This block is the heart of a jack's power unit. Datum: frame tail, floor, centre plane (x, z, y).

Side plates stand at y = ±78, with slots 14.1 wide and 4.3 deep from x = 100 and 10.5 mm holes at (70, 23) and (88, 47). The cylinder, M56 × 1.5, lies along x at z = 54 and ends at x = 105; its 68 mm reservoir shell ends at x = 119. It thrusts back with 114 kN at 72 MPa, 80 at most.

The release needle's axis starts at (24, 139) and slopes 45 degrees down and forward: 12 mm stem, M10 thread. Parallel to it, 30 mm below and at y = ±19, sit pump bodies, M24 × 1.5 and M33 × 1.5, sealing 90 mm along the slope. Each pump needs suction, delivery and relief valves, with 10 mm pressed and M10 screwed seats.

Beyond x = 120 linkage sweeps outside y = ±44, and beyond x = 125 outside y = ±36. Two return springs hook on at z = 112, to 6 mm grooved pins driven 7 mm into the block's top at x = 110, y = ±27. Keep 8 mm off the floor. 3,000 yearly.

At 80 MPa I don't want porosity, and mass matters in a piece this size, so the block is a 7075 forging, aged to T6 and then machined. It is drafted back from a parting at its front.

The thrust goes into the plates through a key on each flank, 14 mm wide and 4 mm high. 57 kN over roughly 88 × 4 mm is about 160 MPa. The M10 screws, two a side, only clamp.

One face, milled square to the slope, takes both pumps and the needle. From the bottom of each pump's bore two galleries run to its check and relief valves. They are drilled through the open bore, so they need no plugs. The valves drop in from the flat top, where they can be reached. Suction holes start near the bottom of the reservoir, so the pumps draw oil and no air.

The cylinder screws in against a shoulder with a seal inside it, and a grooved collar seals the shell.

CAD program (CadQuery, mm):

```python
"""Valve block."""

from math import cos, radians, sin, sqrt, tan
import cadquery as cq


def polar(at, r, angle):
    return at[0] + r * cos(radians(angle)), at[1] + r * sin(radians(angle))


INNER = 78
PIVOT = (24, 139)
BLOCK_SCREWS = [(70, 23), (88, 47)]
KEY_X, KEY_H, KEY_TOP = (100, 114), 4, 100  # the block's key takes the ram's thrust
SLOPE_ANGLE = 45  # of the pumps and the release needle
RAM_Z = 54
BORE = 45
CYLINDER_D = 56
SHELL_D = 68
SHELL_X, FRONT_X, BLOCK_X, BLOCK_Z, BLOCK_HALF, FRONT_R = 119, 125, (36, 118), (11, 102), 44, 39
CYLINDER_X = (105, 271)
FLOOR_X = CYLINDER_X[0] - 1.6
SHELL_GROOVE = 120.5
FACE_S = 67
PORT_S = 90
EDGE_S = 103.5
PUMP_OFF = 30
PUMP_Y = 19
POWER, FAST = (14, 24, 21), (25, 33, 30)
STEM_D = 12
STEM_END = 78.5
OVERTRAVEL = 1.5
VALVE_X, CHECK_Y, RELIEF_Y, TANK_R = 90, 16, 33, 31.5
CHECK_D = 10
CHECK_Z = (38, 54)
MIDDLE_Z = 46.5
DELIVERY_Z = 58
RELIEF_Z = 36
FEED_Z = 27
EDGE_D, VALVE_SEAT_L, VALVE_SOCKET = 7, 12, (5, 4)  # a valve seat's cone closes on an edge in the block
RELIEF = (3, 2)
GUIDE_NOSE = 4.5
GUIDE_T = 2
POST_X = 110
POST_Y = 27
POST_D = 6
POST_IN = 7
STOCK = 2
POINT = tan(radians(31)) / 2  # length of a drill's point, in diameters
PITCH = {4: 0.7, 6: 1, 8: 1.25, 10: 1.5, 12: 1.75}
Y, Z = cq.Vector(0, 1, 0), cq.Vector(0, 0, 1)
INTO = cq.Vector(cos(radians(SLOPE_ANGLE)), 0, -sin(radians(SLOPE_ANGLE)))
SLOPE = cq.Plane((PIVOT[0], 0, PIVOT[1]), (-sin(radians(SLOPE_ANGLE)), 0, -cos(radians(SLOPE_ANGLE))), INTO)
RAM = cq.Plane((0, 0, RAM_Z), (0, 0, -1), (0, -1, 0))  # its y runs along the ram


def on_slope(off, y, s):
    return SLOPE.toWorldCoords((off, y, s))


def seated(z, ball, seat):
    """Height of a ball's centre on the edge of its seat."""
    return z + sqrt(ball**2 - seat**2) / 2


ORIFICE_Z = VALVE_SEAT_L - VALVE_SOCKET[1] - 1 - POINT * (VALVE_SOCKET[0] - RELIEF[1])  # of a valve seat, above the block's edge
RELIEF_BALL = seated(RELIEF_Z + ORIFICE_Z, *RELIEF)
GUIDE_Z = RELIEF_BALL + RELIEF[0] / 2
SPRING_Z = GUIDE_Z + GUIDE_NOSE + GUIDE_T


def outline(corners):
    """A polygon whose corners (x, y, radius) are rounded."""
    points = [c[:2] for c in corners]
    s = cq.Sketch().polygon(points + points[:1])
    for x, y, *r in corners:
        if any(r):
            s = s.vertices(cq.selectors.NearestToPointSelector((x, y, 0))).fillet(r[0]).reset()
    return s


def lengthwise(corners):
    return corners + [(x, -y) for x, y in reversed(corners)]


def half_section(outside):
    """The section of a turned piece, from (diameter, z) along its outside."""
    inside = [(0, outside[-1][1]), (0, outside[0][1])]
    return outline([(d / 2, *rest) for d, *rest in outside + inside])


def groove(d, z, width):
    """The section of a groove of a diameter, from z on."""
    return half_section([(d, z), (d, z + width)])


def turned(section):
    """A section revolved about the ram's axis."""
    return cq.Workplane(RAM).placeSketch(section).revolve(360, (0, 0), (0, 1))


def hole(at, along, d, depth, **more):
    """A drilled hole; depth is that of the full diameter."""
    return dict(at=cq.Vector(at), along=cq.Vector(along).normalized(), d=d, depth=depth, **more)


def tapped(at, along, size, length, pitch=None, depth=None):
    pitch = pitch or PITCH[size]
    return hole(at, along, round(size - pitch + 0.01, 1), depth or length + 2 * pitch, tap=size, tap_depth=length)


def reamed(at, along, d, depth):
    return hole(at, along, round(d - (0.5 if d > 13 else 0.2), 1), depth, ream=d)


def drill(body, holes):
    """Cuts the holes in the body."""
    for h in holes:
        d, tip = h["d"], h["depth"] + (0 if h.get("flat") else POINT * h["d"])
        mouth = [(d, -1)]
        if "ream" in h:
            mouth = [(h["ream"], -1), (h["ream"], h["depth"])]
        if "tap" in h:
            mouth = [(h["tap"], -1), (h["tap"], h["tap_depth"]), (d, h["tap_depth"])]
        if "countersink" in h:
            mouth[:1] = [(h["countersink"] + 2, -1), (mouth[0][0], (h["countersink"] - mouth[0][0]) / 2)]
        section = [(0, -1), *[(a / 2, z) for a, z in mouth], (d / 2, h["depth"]), (0, tip)]
        tool = cq.Workplane("XZ").polyline(section).close().revolve(360, (0, 0), (0, 1))
        place = cq.Plane(h["at"], normal=h["along"])
        body = body.cut(tool.val().moved(cq.Location(place)))
    return body


def gallery(floor, end, d):
    """Drilled from the pumps' face, down a pump's bore and through its floor."""
    along = (cq.Vector(end) - floor).normalized()
    start = floor - along * ((PORT_S - FACE_S) / along.dot(INTO))
    return hole(start, along, d, (cq.Vector(end) - start).Length + 3)


def seat_holes(at, along, edge, depth):
    """The thread for a valve seat, and the smaller hole whose edge it closes on."""
    deep = edge - POINT * (8.5 - EDGE_D)
    return [tapped(at, along, 10, deep - 2.3, depth=deep), hole(at, along, EDGE_D, depth)]


def block_holes():
    top, tank, face = BLOCK_Z[1], SHELL_X - VALVE_X, on_slope(0, 0, FACE_S)
    stem, chamber = STEM_END + OVERTRAVEL + 0.5 - FACE_S, top - RELIEF_Z - VALVE_SEAT_L
    holes = [reamed(face, INTO, STEM_D, stem) | {"countersink": STEM_D + 2},  # release valve
             *seat_holes(face, INTO, EDGE_S - FACE_S, (FLOOR_X - face.x) / INTO.x + 4),
             tapped((VALVE_X, 0, top), -Z, 6, 9, depth=top - (PIVOT[1] + PIVOT[0] - VALVE_X) - 4),  # its way back to the tank
             hole((SHELL_X, 0, RAM_Z + TANK_R), (-1, 0, 0), 4, tank)]
    for s, (_, thread, _) in ((-1, POWER), (1, FAST)):
        check, relief = (VALVE_X, s * CHECK_Y, top), (VALVE_X, s * RELIEF_Y, top)
        sump = cq.Vector(SHELL_X, *polar((0, RAM_Z), TANK_R, s * 15 - 90))  # the pumps suck from the bottom of the tank
        suction = cq.Vector(VALVE_X, s * CHECK_Y, FEED_Z) - sump
        holes += [tapped(check, -Z, 12, 17, depth=top - CHECK_Z[1] - 1),  # check balls, one above the other
                  reamed(check, -Z, CHECK_D, top - CHECK_Z[0]) | {"flat": True},
                  hole(check, -Z, EDGE_D, top - FEED_Z),
                  hole(sump, suction, 4, suction.Length),
                  hole((FLOOR_X, s * CHECK_Y, DELIVERY_Z), (-1, 0, 0), 4, FLOOR_X - VALVE_X),
                  tapped(on_slope(PUMP_OFF, s * PUMP_Y, FACE_S), INTO, thread, 20.7, 1.5, PORT_S - FACE_S) | {"flat": True},  # pump
                  gallery(on_slope(PUMP_OFF - 3, s * CHECK_Y, PORT_S), (VALVE_X - CHECK_D / 2, s * CHECK_Y, MIDDLE_Z), 5),
                  tapped(relief, -Z, 12, 28, depth=chamber),  # overload and unloader valves
                  *seat_holes(relief, -Z, top - RELIEF_Z, top - FEED_Z),
                  gallery(on_slope(PUMP_OFF + 3, s * (PUMP_Y + 3), PORT_S), (VALVE_X - EDGE_D / 2, s * RELIEF_Y, FEED_Z), 6),
                  hole((SHELL_X, s * TANK_R, SPRING_Z), (-1, 0, 0), 4, tank),
                  hole((POST_X, s * POST_Y, top), -Z, POST_D, POST_IN + 1),
                  *[tapped((x, s * INNER, z), Y * -s, 10, 22) for x, z in BLOCK_SCREWS]]
    return holes


SEAL_SEAT = [(BORE + 4.5, CYLINDER_X[0]), (BORE + 4.5, FLOOR_X)]  # the cylinder's end seats on the block round it, and squeezes the O-ring by 20%
SOCKET = [(SHELL_D + 0.5, FRONT_X), (SHELL_D + 0.5, SHELL_X), (CYLINDER_D, SHELL_X), (CYLINDER_D, CYLINDER_X[0]), *SEAL_SEAT]
SOCKET_SEAL, SOCKET_RELIEF = (SHELL_D + 4, SHELL_GROOVE, 3), (CYLINDER_D + 0.5, CYLINDER_X[0], 3)


def drafted(side, half, plan):
    """A side view extruded to both sides, within a plan view."""
    body = cq.Workplane("XZ").placeSketch(outline(side)).extrude(half, both=True)
    return body.intersect(cq.Workplane("XY").placeSketch(outline(lengthwise(plan))).extrude(120))


def block_forging():
    """Drafted back from the parting at its front; the faces that seal or bear carry stock."""
    (back, front), (low, top), k = BLOCK_X, BLOCK_Z, tan(radians(3))
    face = on_slope(0, 0, FACE_S - STOCK)
    knee, brow = face.z + back - face.x, top + 1
    core = [(front, low), (front, brow + k * 40), (face.x + brow - face.z, brow, 3), (back - 2, knee - 2, 4), (back - 2, 44, 8), (66, low + k * 52, 8)]
    wing, end = [(front, low), (front, KEY_TOP), (96, KEY_TOP - k * 22, 6), (84, 62, 20), (58, 34, 10), (58, low + k * 60, 6)], INNER + KEY_H + STOCK
    boss = half_section([(2 * FRONT_R + 7, front - 1), (2 * FRONT_R + 7, front), (2 * FRONT_R + 1.5, front, 2.5), (2 * FRONT_R, FRONT_X + 1.5, 2)])
    return (
        drafted(core, BLOCK_HALF + 3, [(back - 5, BLOCK_HALF + 2 - k * 85), (front, BLOCK_HALF + 2)])
        .union(drafted(wing, end + 2, [(50, end - k * 68), (front, end)]))
        .union(turned(boss))
    )


ends = [(0, INNER), (KEY_X[0], INNER), (KEY_X[0], INNER + KEY_H), (KEY_X[1], INNER + KEY_H), (KEY_X[1], INNER), (FRONT_X, INNER)]
block = (
    block_forging()
    .intersect(cq.Workplane("XY").placeSketch(outline(lengthwise(ends))).extrude(BLOCK_Z[1]))
    .cut(cq.Workplane(SLOPE).rect(400, 400).extrude(FACE_S))
)
for section in (half_section(SOCKET), groove(*SOCKET_RELIEF), groove(*SOCKET_SEAL)):
    block = block.cut(turned(section))

result = drill(block, block_holes())
```
